The right arm of a toy robot swings on this block, 57 degrees, 38 times a minute. Datum: the arm's axis and the robot's middle plane, outward positive, mm. The block sits on a 4.2 mm case peg, 3.85 ahead of the axis and 5.05 above, which ends at 20 with a slot 1.2 wide and 2 deep, rising 42 degrees to the rear. The face's side wall, 12.8 to 14, has its rear edge 2.2 behind the axis. The arm brings a 6.8 mm hub from 23.4 outward, with a 4.4 mm bore, slightly tapered, to a ledge at 34.4. A leg link just below the axis has its outer face at 14.4 and must not slide off its pin. The arm's drive pushes with about 1 N. It has to come apart by hand; 100,000 a year.

An arm that swings all day must not turn its own mounting. On the case peg three crushed ribs take out the play, and a 1.1 mm key lies in the peg's slot. A spring hook behind the face's rear edge stops the block from working off.

The block starts at 14.7, 0.3 mm from the link, so its lower wall keeps the link on its pin. It ends at 27.8 and is hollow with 1.2 mm walls.

The arm turns on a 4.2 mm split pin, 13 mm long, whose barbs catch beyond the ledge with 0.2 mm of float each way, 0.4 in all. A pin of that length tilts less if the hub sits deep, so I sink a well to 23.2 for it, open below.

ABS is springy enough for hook and prongs. Everything draws across the robot, and blades through small windows form the barbs.

CAD program (build123d, mm):

```python
"""Shoulder right. X runs to the rear, Y up from the floor and Z from the robot's middle; the arm's axis is at X 9, Y 61.
The left one is drawn, with outward as +Z, and then mirrored, so that this one lies at -Z."""

import math
from build123d import *

WALL, THIN_WALL = 1.2, 1.1
DRAFT = 1  # degrees
FINE_DRAFT = 0.6  # on ribs, bosses and teeth
SHUT_OFF = 3.2  # on windows in which the halves of a mould shut on each other
CLOSE_PLAY = 0.2  # running fits of legs, wheels and arms, on the diameter
SLIP = 0.1  # pegs and seats that only locate
RIB_CRUSH = 0.05
RIB = 0.3
FLOAT = 0.2  # end float
LEAD = 0.3  # lead-in chamfers
LAND = 2.9  # the parallel length of a peg or socket; the rest is drafted
EDGE = 0.6  # rounding of the block's outer edges, and the chamfer of the pin's tip
PEG_D = 4.2
CATCH, BARB_WIDTH, BARB_WINDOW, SPLIT = 0.3, 1.4, 1.2, 1.2  # split pins
HOOK, HOOK_BACK, HOOK_NOSE = 0.9, 0.6, 1.9  # spring fingers: the barb's reach, the rise of its back, its length


def polar(radius, angle, centre=(0, 0)):
    return (centre[0] + radius * math.cos(math.radians(angle)), centre[1] + radius * math.sin(math.radians(angle)))


def bearing_to(a, b):
    return math.degrees(math.atan2(b[1] - a[1], b[0] - a[0]))


LONG_AT = (0, 0)
HIP_RISE, HIP_ANGLE = 18.4, 48  # the hip bore, from the long axle
ROD_AT, ROD_END, ROD_SLOT = (21.7, 16.4), 20, (1.2, 2)  # the shoulder's peg, and the width and depth of its slot
ECCENTRIC = 2.3
WHEEL_MODULE, WHEEL_TEETH = 0.7, 37
WHEEL_CENTRES = 25.8
WHEEL_TOOTH = (0, 1, 1.8)
WHEEL_R = WHEEL_MODULE * (WHEEL_TEETH / 2 + WHEEL_TOOTH[1])
LEG_LENGTH = HIP_RISE + WHEEL_CENTRES
FACE_HALF = 14
FACE_EDGE = (11.2, 63.4)  # the side wall's rear edge, where the shoulder hooks in
SHOULDER_AT, SHOULDER_Z = (9, 61), (14.7, 27.8)
SHOULDER_OUTLINE = [(-0.9, 65.8), (4.8, 58.1), (15.2, 57.4), (16.2, 62), (16.2, 68), (4, 69.9)]
ROD_TAPER = 2 * (ROD_END - FACE_HALF + WALL - LAND) * math.tan(math.radians(FINE_DRAFT))  # of the case's peg, on which ribs hold the shoulder square
SHOULDER_HOOK_AT, SHOULDER_HOOK = (FACE_EDGE[0], 65.7), (1.8, 2)  # width at the barb, thickness at the root
ARM_PIN_END, ARM_BARB = 36.2, 34.9
ARM_HUB_D, WELL_FLOOR, WELL_MOUTH = 6.8, 23.2, 5.6  # the arm's hub runs on the pin in a well of the shoulder, which is open below
ARM_RECESS_Z = 34.4
ARM_HUB_END = WELL_FLOOR + FLOAT
ARM_TAPER = 2 * (ARM_RECESS_Z - ARM_HUB_END - LAND) * math.tan(math.radians(FINE_DRAFT))  # the hub's bore follows the draft of its pin
LEAN = 90 - HIP_ANGLE
CRANK_TURN = 52  # the left crank points so far below forward; the right one stands opposite


def leg_angle(side, turn=0):
    y, z = polar(-side * ECCENTRIC, CRANK_TURN + turn)
    return math.degrees(math.atan2(y, HIP_RISE - z))


HIP_Z = WHEEL_R + LEG_LENGTH * math.cos(math.radians(leg_angle(1)))
AXLE_Z = HIP_Z - HIP_RISE


def outline(points, radius=0, wall=0):
    """A closed sketch, or what a wall leaves inside it. A third number at a point bows the edge that leaves it by that sagitta."""
    with BuildSketch() as sketch:
        with BuildLine():
            for a, b in zip(points, [*points[1:], points[0]]):
                SagittaArc(a[:2], b[:2], a[2]) if len(a) > 2 else Line(a, b[:2])
        make_face()
        if wall:
            offset(amount=-wall, kind=Kind.INTERSECTION)
        if radius:
            fillet(sketch.vertices(), radius)
    return sketch.sketch


def oblong(at, width, height, radius=0, angle=0):
    with BuildSketch() as sketch:
        with Locations(at):
            RectangleRounded(width, height, radius, rotation=angle) if radius else Rectangle(width, height, rotation=angle)
    return sketch.sketch


def prism(shape, z0, z1, angle=DRAFT, mode=Mode.ADD):
    """The sketch at z0, narrowing toward z1 by the draft angle."""
    root = Plane((0, 0, z0), z_dir=(0, 0, z1 - z0))
    with BuildPart() as feature:
        extrude(Plane.XY.offset(z0) * shape, abs(z1 - z0), dir=root.z_dir)
        if angle:
            draft([face for face in feature.faces() if abs(face.normal_at().Z) < 0.5], root, angle)
    add(feature.part, mode=mode)


def along(shape, y0, y1, mode=Mode.ADD):
    """A front view (X, Z), drawn out along Y."""
    return extrude(Plane.XZ.offset(-y0) * shape, y1 - y0, dir=(0, 1, 0), mode=mode)


def boss(at, d, z0, z1, draft=FINE_DRAFT, tip=0, mouth=0, land=0, mode=Mode.ADD):
    """A round boss, d across at z0 and narrowing toward z1. tip: a chamfer at z1; mouth: a flare at z0; land: a parallel length at z0."""
    way, length = math.copysign(1, z1 - z0), abs(z1 - z0)
    drafted = length > land + tip + 0.1
    end = d / 2 - (length - land) * math.tan(math.radians(draft if drafted else 0))
    root = [(d / 2 + mouth, z0), (d / 2, z0 + way * mouth)] if mouth else [(d / 2, z0)]
    if land and drafted:
        root.append((d / 2, z0 + way * land))
    top = [(end, z1 - way * tip), (end - tip, z1)] if tip else [(end, z1)]
    return revolve(Pos(*at) * (Plane.XZ * outline([(0, z0), *root, *top, (0, z1)])), Axis((*at, 0), (0, 0, 1)), mode=mode)


def bore(at, d, z0, z1, draft=0, mouth=LEAD):
    """A hole that is entered at z0."""
    boss(at, d, z0, z1, draft=draft, mouth=mouth, mode=Mode.SUBTRACT)


def crush_ribs(tips, z0, z1, angle=0):
    """V ribs from z0 to z1. Each is given by the place of its edge and the way that this points."""
    for at, way in tips:
        prism(oblong(polar(-RIB / math.sqrt(2), way, at), RIB, RIB, 0, way + 45), z0, z1, angle / math.sqrt(2))


def seat_ribs(d, z0, z1, at=(0, 0), turn=0, angle=0):
    """Three ribs in the seat of a shaft that is d across at z0, and widens toward z1 by its draft angle. They yield to it, so that the hub is spared whatever the sizes scatter."""
    crush_ribs([(polar(d / 2 - RIB_CRUSH, turn + way, at), turn + way + 180) for way in (90, 210, 330)], z0, z1, angle)


def placed(shape, at, angle):
    return Pos(*at) * Rot(0, 0, angle) * shape


def blade_window(start, length, width, tip, back):
    """The room of a blade of the mould. Its face at X = start forms a prong, and the other three lean to shut on steel."""
    with BuildPart() as window:
        prism(oblong((start + length / 2, 0), length, width), tip, back, -SHUT_OFF)
        prism(oblong((start + 2 * length, 0), 4 * length, 4 * width), tip, back, -FINE_DRAFT, Mode.INTERSECT)
    return window.part


def barb_windows(at, d, crest, back, angle=0, size=BARB_WINDOW):
    """The two windows by which blades of the mould reach a split pin's barbs from the piece's back."""
    with BuildPart() as windows:
        for turn in (0, 180):
            add(placed(blade_window(d / 2 - CATCH, size, BARB_WIDTH, crest, back), at, angle + turn))
    return windows.part


def split_pin(at, d, hole, root, split_end, crest, end, back, angle=0, split=SPLIT, window=BARB_WINDOW):
    """A pin of two prongs, whose barbs catch behind a hole."""
    way, seat, neck = math.copysign(1, end - root), hole / 2, d / 2 - 2 * CATCH
    foot = crest - way * (CATCH + seat - neck)
    profile = [(0, foot), (neck, foot), (seat, crest - way * CATCH), (seat + CATCH, crest), (seat + CATCH, crest + way * FLOAT), (d / 2 - LEAD - 0.1, end), (0, end)]
    with BuildPart() as head:
        revolve(Pos(*at) * (Plane.XZ * outline(profile)), Axis((*at, 0), (0, 0, 1)))
    with BuildPart() as barbs:
        add(head.part)
        prism(oblong(at, 2 * d, BARB_WIDTH, 0, angle), root, end, 0, Mode.INTERSECT)
    boss(at, d, root, end, tip=EDGE, land=LAND)
    add(barbs.part)
    add(barb_windows(at, d, crest, back, angle, window) - head.part, mode=Mode.SUBTRACT)
    prism(oblong(at, split, d + WALL, 0, angle), end, split_end, FINE_DRAFT, Mode.SUBTRACT)


def hook(root, ledge, width, thick):
    """A spring finger that hangs from z = root beside an edge at X = 0, and catches under it at z = ledge. It widens from its barb to its root."""
    tip, crest = ledge - HOOK_NOSE, ledge - HOOK_BACK
    face = -SLIP - (root - crest) * math.tan(math.radians(FINE_DRAFT))
    with BuildPart() as finger:
        along(outline([(face, root), (-SLIP, ledge), (HOOK - SLIP, crest), (HOOK - SLIP, crest - FLOAT), (-LEAD, tip), (-SLIP - THIN_WALL, tip), (face - thick, root)]), -2 * width, 2 * width)
        prism(oblong((0, 0), 4 * thick, width + 2 * (root - crest) * math.tan(math.radians(SHUT_OFF))), root, tip, SHUT_OFF, Mode.INTERSECT)
    return finger.part


def hook_window(ledge, back, width):
    """The window by which a blade of the mould reaches the hook's barb."""
    return blade_window(-SLIP, THIN_WALL, width, ledge - HOOK_BACK, back)


def in_side_view(at):
    """A place of the gearbox, as X (to the rear) and Y (up from the floor) of this program."""
    return polar(math.hypot(*at), bearing_to(LONG_AT, at) + LEAN, (0, AXLE_Z))


def shoulder_hook(shape):
    """At the face's rear edge."""
    return placed(shape, SHOULDER_HOOK_AT, 180)


def shoulder_hook_window():
    return shoulder_hook(hook_window(FACE_HALF - WALL, SHOULDER_Z[1], SHOULDER_HOOK[0]))


def arm_well(more=0):
    """Round the arm's hub, and out through the shoulder's underside."""
    with BuildSketch() as well:
        with Locations(SHOULDER_AT):
            Circle((ARM_HUB_D + 2 * FLOAT) / 2 + more)
            Rectangle(WELL_MOUTH + 2 * more, ARM_HUB_D, align=(Align.CENTER, Align.MAX))
    return well.sketch


def make_shoulder_left():
    inner, outer = SHOULDER_Z
    rod = in_side_view(ROD_AT)
    with BuildPart() as shoulder:
        prism(outline(SHOULDER_OUTLINE, 1.8), inner, outer)
        fillet(shoulder.edges().group_by(Axis.Z)[-1], EDGE)
        prism(outline(SHOULDER_OUTLINE, 0.8, WALL), inner, outer - WALL, mode=Mode.SUBTRACT)
        with BuildPart():
            boss(rod, PEG_D + 2 * WALL + 0.2, outer - WALL, inner)
            prism(arm_well(WALL), outer - WALL, WELL_FLOOR - WALL, FINE_DRAFT)
            prism(outline(SHOULDER_OUTLINE, 1.2, WALL / 2), inner, outer, mode=Mode.INTERSECT)
        boss(rod, PEG_D + 2 * THIN_WALL - LEAD, inner, FACE_HALF)
        bore(rod, PEG_D + SLIP, FACE_HALF, ROD_END + FLOAT, FINE_DRAFT)
        seat_ribs(PEG_D - ROD_TAPER, ROD_END + FLOAT, FACE_HALF + 2 * LEAD, rod, LEAN, FINE_DRAFT)
        bore(rod, PEG_D - WALL, outer, ROD_END + FLOAT + WALL, FINE_DRAFT, 0)
        # a key that lies in the peg's slot and keeps the shoulder from turning
        prism(oblong(rod, PEG_D + LEAD, ROD_SLOT[0] - SLIP, 0, LEAN), ROD_END + FLOAT, ROD_END - ROD_SLOT[1] + FLOAT)
        add(shoulder_hook_window(), mode=Mode.SUBTRACT)
        add(shoulder_hook(hook(outer - WALL, FACE_HALF - WALL, *SHOULDER_HOOK)))
        prism(arm_well(), WELL_FLOOR, outer, -FINE_DRAFT, Mode.SUBTRACT)
        split_pin(SHOULDER_AT, PEG_D, PEG_D + CLOSE_PLAY - ARM_TAPER, WELL_FLOOR, WELL_FLOOR + LAND, ARM_BARB, ARM_PIN_END, WELL_FLOOR - WALL)
    return shoulder.part


part = make_shoulder_left()

with BuildPart() as other:
    add(part)
    mirror(about=Plane.XY, mode=Mode.REPLACE)

result = other.part
```
